Stainless shells with bores from 240 mm up are slid over this cantilever and set down on it for welding. It stands on a foot plate 620 mm long and overhangs that plate's edge by about 1.36 m; two saddle blocks, 32 mm high, sit on top at 575 and 1298 mm from the same edge, each held from the front by two M8 screws 76 mm apart and 21 mm below the top. A shell of 1000 N may rest wholly on the outer block, which may then sink 1 mm at most; rollers pass just under the level of the foot plate's top, rust must not reach the shells, and one is needed a year.

Sag at the outer block decides the section, and the 240 mm bore limits it. A rectangular tube of 75 x 125 mm with 9 mm walls, stood on edge, has I = 5.97 million mm⁴. It bends by 1000 N x 1298³ / 3EI = 0.6 mm.

A solid bar of that size would be about twice as stiff but nearly three times as heavy. With the blocks on top, the tube is 157 mm high and passes the bore with room to lower the shell.

Stainless 304 keeps rust off the shells without a coating that would chip. At the plate's edge, shell and tube together cause about 16 MPa.

It is sawn to 1990 mm, which covers the foot and the overhang. Tube of this size with 9 mm walls is seldom stocked in 304; if none is to be had, the same section is welded from 9 mm plate, with the corners welded through and rounded. Four M8 threads go through the front wall, whose 9 mm give a full thread without inserts.

CAD program (CadQuery, mm):

```python
"""Beam, about its middle. The foot plate's edge is at x = -360, so the blocks at x = 215 and 938 stand 575 and 1298 from it."""

import cadquery as cq

BEAM = (1990, 75, 125)
BEAM_WALL = 9
BEAM_R = 12
BEAM_BLOCKS_X = (215, 938)
BEAM_BLOCK_HOLES = [(-76 / 2, -21), (76 / 2, -21)]


def hollow(w, h, wall, r):
    """The section of a rectangular tube."""
    inner = cq.Sketch().rect(w - 2 * wall, h - 2 * wall).vertices().fillet(r - wall)
    return cq.Sketch().rect(w, h).vertices().fillet(r).reset().face(inner, mode="s")


length, width, height = BEAM
holes = [(x + u, height / 2 + v) for x in BEAM_BLOCKS_X for u, v in BEAM_BLOCK_HOLES]

# A thread at its major diameter
m = 8

result = (
    cq.Workplane("YZ", origin=(-length / 2, 0, 0))
    .placeSketch(hollow(width, height, BEAM_WALL, BEAM_R))
    .extrude(length)
    .copyWorkplane(cq.Workplane("XZ", origin=(0, -width / 2, 0)))
    .pushPoints(holes)
    .hole(m, BEAM_WALL)
)
```
